About 1.27 million of these a year, for 12,000 motors: the single layer from which a servo motor's stator is stacked.

All sizes are from the motor's axis. The finished stack is 38 mm long and sits in an aluminium housing with a bore of 76.2 mm H7. It must stay tight in there, helped by retaining compound when the case is at 85 °C. Inside it turns an eight-pole rotor of 46.2 mm diameter, which needs at least 0.35 mm of running clearance.

The winding has 18 slots. Each takes two coil sides of 24 wires, 0.75 mm thick, fed in a few at a time from the bore. The field alternates at 400 Hz at full speed, and the iron of one motor should lose no more than about 30 W. From one end of the stack to the other, the slots must twist by 5 degrees, so the stacking fixture needs something to guide each layer.

At 400 Hz eddy currents decide the material, so I use coated M270-35A, 0.35 mm thick. I expect about 25 W lost in a stack. The quantity pays for a progressive die that cuts bore and outline together, which keeps them concentric.

The rim is 76.29 ± 0.045 mm, 0.015 to 0.135 mm over the housing's bore. Heat takes back 0.05 mm, which is where the compound helps. A 47 mm bore leaves the rotor 0.4 mm all round.

The slots widen outward so that the teeth between them keep parallel sides, 4.2 mm wide. The ring behind the slots is 4.2 mm too. A slot has about 54 mm² for 48 wires of 0.44 mm², a fill of 39%, which hands can still wind. Its 2 mm mouth lets the wires through. One round notch in the rim, in line with a tooth, rides on the fixture's helical key and sets the twist.

The part in build123d (millimetres):

```python
"""Stator sheet."""

import math
from build123d import *

DRAFT = 1.5
STATOR_BORE = 76.2
SLOTS = 18
SHEET_T = 0.35
SHEET_D, AIR_BORE = STATOR_BORE + 0.09, 47  # shrink fit; a case at 85 C takes back 0.05 of it
SLOT_MOUTH, SLOT_TOP, SLOT_BOTTOM, SLOT_TOP_W, SLOT_CORNER, INDEX_NOTCH = 2, 24.6, 33.9, 4.4, 2, 1.6


def lean(depth, draft=DRAFT):
    return depth * math.tan(math.radians(draft))


def outline(points, plane=Plane.XY):
    """A polygon; a third number in a point is that corner's radius."""
    with BuildSketch(plane) as s:
        Polygon(*[p[:2] for p in points], align=None)
        for p in points:
            if len(p) > 2:
                fillet(s.vertices().sort_by_distance((p[0], p[1], 0))[0], p[2])
    return s.sketch


def slot_corners(inset=0):
    """One slot as x, y and corner radius; the teeth between the slots have parallel sides."""
    mouth, top, bottom = SLOT_MOUTH / 2 - inset, SLOT_TOP + inset, SLOT_BOTTOM - inset
    half = lambda x: SLOT_TOP_W / 2 + lean(x - SLOT_TOP, 180 / SLOTS) - inset / math.cos(math.pi / SLOTS)
    side = [(AIR_BORE / 2 - 1, mouth), (top, mouth), (top, half(top), 0.3 - inset), (bottom, half(bottom), SLOT_CORNER - inset)]
    return [(x, -y, *r) for x, y, *r in side] + side[::-1]


with BuildPart() as sheet:
    with BuildSketch():
        Circle(SHEET_D / 2)
        Circle(AIR_BORE / 2, mode=Mode.SUBTRACT)
        with PolarLocations(0, SLOTS):
            add(outline(slot_corners()), mode=Mode.SUBTRACT)
        with PolarLocations(SHEET_D / 2, 1, start_angle=180 / SLOTS):  # rides on the stacking fixture's helical key
            Circle(INDEX_NOTCH / 2, mode=Mode.SUBTRACT)
    extrude(amount=SHEET_T)

result = sheet.part
```
